- Carries a load wheel between two bearings and takes drive torque from a hollow-shaft gearbox behind them.
- Positions in mm along the axis, from the bracket's middle, rear positive:
  - wheel hub -83 to 67, bore 60 H7, key 18 × 11 × 110
  - bearings, bore 50: -125 to -97 and 95 to 123, each kept on by a circlip
  - spacer, bore 50.1, from front bearing to hub
  - closed front cover: inside wall at -133
  - rear cover: 51 mm hole
  - gearbox hollow shaft 198 to 330, bore 45 H7, key 14 × 9 × 110, circlip behind
- The shaft goes in from the rear, through a 90 mm bore, with the wheel already in place.
- Loads: 31.2 kN radial at -8; torque 800 N m lasting, 1,200 peak; 7.9 kN sideways at 194 from the gearbox's torque reaction; 61 kg of drive at about 264.
- 300 a year.

Everything that goes on from the rear must pass what lies behind it, so the diameters step down that way: 72 mm collar, 58 shoulder, 50 bearing seat, 49.8 neck, 45 stub. The collar stops the hub, the shoulder stops the rear bearing, and the neck stops the gearbox.

The wheel bends the shaft by 31.2 × 103 × 117 / 220 = 1,710 N m, about 94 MPa at the 60 mm seat's keyway. Behind the rear bearing, the 47 mm circlip groove sees torque and overhang together, about 116 MPa. At the 45 mm stub's keyway the peak torque alone gives about 126 MPa. Both are before notch effects. Notches and reversals make me choose 42CrMo4 over plain carbon steel.

It is turned, the two keyways are milled, and the seats are ground. Bearing seats are slightly oversize (50.015) so the rings can't creep. Wheel and gearbox seats are 0.02 mm under, so both slide on over their keys. An 8 mm cone in front of the wheel seat lifts the heavy wheel onto it. Three grooves take the circlips.

CAD program (build123d, mm):

```python
"""Drive shaft."""

from build123d import *

CHEEK_Y = 128
COVER_SPIGOT = 3
BEARING_BORE = 50
BEARING_B = 28
BEARING_FLOAT = 2
LEAD_IN = 1
WHEEL_W = 150
WHEEL_Y = -8
SEAT_D, SLIDING, JOURNAL_TIGHT = 60, 0.02, 0.015  # g6 in wheel and gearbox, which slide on over their keys; m6 under the bearings
COLLAR_D, COLLAR_T, SHOULDER_D, SEAT_CONE = 72, 5, 58, 8  # the cone lifts the wheel onto its seat
HUB_FRONT, HUB_REAR = WHEEL_Y - WHEEL_W / 2, WHEEL_Y + WHEEL_W / 2
FRONT_BEARING = -CHEEK_Y + COVER_SPIGOT + BEARING_B  # the bearings' inner faces
REAR_BEARING = CHEEK_Y - COVER_SPIGOT - BEARING_B - BEARING_FLOAT
JOURNAL_CLIP, CLIP_EDGE = dict(groove=47, slot=2.15, t=2), 6.5  # DIN 471 50 x 2
STUB_CLIP, STUB_CLIP_EDGE = dict(groove=42.5, slot=1.85, t=1.75), 9  # DIN 471 45 x 1.75
SHAFT_FRONT, SHAFT_REAR = FRONT_BEARING - BEARING_B - CLIP_EDGE, REAR_BEARING + BEARING_B + CLIP_EDGE
NECK_D, STUB_D, STUB_PLAY = 49.8, 45, 0.4  # the gearbox's hollow shaft, 45 H7, sits between the neck and a circlip
WHEEL_KEY = dict(b=18, h=11, length=110, shaft=7, hub=4.4)  # DIN 6885 A
STUB_KEY = dict(b=14, h=9, length=110, shaft=5.5, hub=3.8)  # DIN 6885 A
GEARBOX_Y = 264
GEARBOX_W = 120
PILOT_H = 6
GEARBOX_FRONT = GEARBOX_Y - GEARBOX_W / 2
STUB_FROM, STUB_TO = GEARBOX_FRONT - PILOT_H, GEARBOX_FRONT + GEARBOX_W + PILOT_H + STUB_PLAY
CUT = Mode.SUBTRACT


def half_section(points):
    """The half section of a round piece, from (diameter, z) corners."""
    with BuildSketch(Plane.XZ) as section:
        Polygon(*[(d / 2, z) for d, z in points], align=None)
    return section.sketch


def ring_section(inside, outside, z0, z1):
    return half_section([(inside, z0), (outside, z0), (outside, z1), (inside, z1)])


JOURNAL_D, SHAFT_SEAT_D, SHAFT_STUB_D = BEARING_BORE + JOURNAL_TIGHT, SEAT_D - SLIDING, STUB_D - SLIDING
SEAT_FROM, STUB_END = HUB_FRONT + 2, STUB_TO + STUB_CLIP_EDGE


def shaft_outline(driven):
    """(diameter, z) from the front end to the rear one."""
    c = LEAD_IN
    outline = [(JOURNAL_D - 2 * c, SHAFT_FRONT), (JOURNAL_D, SHAFT_FRONT + c), (JOURNAL_D, SEAT_FROM), (SHAFT_SEAT_D, SEAT_FROM + SEAT_CONE),
               (SHAFT_SEAT_D, HUB_REAR), (COLLAR_D, HUB_REAR), (COLLAR_D, HUB_REAR + COLLAR_T), (SHOULDER_D, HUB_REAR + COLLAR_T),
               (SHOULDER_D, REAR_BEARING), (JOURNAL_D, REAR_BEARING), (JOURNAL_D, SHAFT_REAR - c)]
    if not driven:
        return outline + [(JOURNAL_D - 2 * c, SHAFT_REAR)]
    return outline + [(NECK_D, SHAFT_REAR), (NECK_D, STUB_FROM), (SHAFT_STUB_D, STUB_FROM), (SHAFT_STUB_D, STUB_END - 2 * c), (SHAFT_STUB_D - 2 * c, STUB_END)]


def clip_grooves(driven):
    """Each circlip, and the z at which its groove begins."""
    return [(JOURNAL_CLIP, FRONT_BEARING - BEARING_B - JOURNAL_CLIP["slot"]), (JOURNAL_CLIP, REAR_BEARING + BEARING_B)] + [(STUB_CLIP, STUB_TO)] * driven


def keyways(driven):
    """Each key, the z of its middle, and the height of its floor over the axis."""
    return [(WHEEL_KEY, WHEEL_Y, SEAT_D / 2 - WHEEL_KEY["shaft"])] + [(STUB_KEY, GEARBOX_Y, STUB_D / 2 - STUB_KEY["shaft"])] * driven


def key_place(z, floor):
    return Plane((floor, 0, z), x_dir=(0, 0, 1), z_dir=(1, 0, 0)).location


driven = True

outline = shaft_outline(driven)
with BuildPart() as shaft:
    revolve(half_section([(0, outline[0][1]), *outline, (0, outline[-1][1])]), Axis.Z)
    for clip, z in clip_grooves(driven):
        revolve(ring_section(clip["groove"], SEAT_D, z, z + clip["slot"]), Axis.Z, mode=CUT)
    for key, z, floor in keyways(driven):
        with BuildSketch(key_place(z, floor)):
            SlotOverall(key["length"], key["b"])
        extrude(amount=key["h"], mode=CUT)

result = shaft.part
```
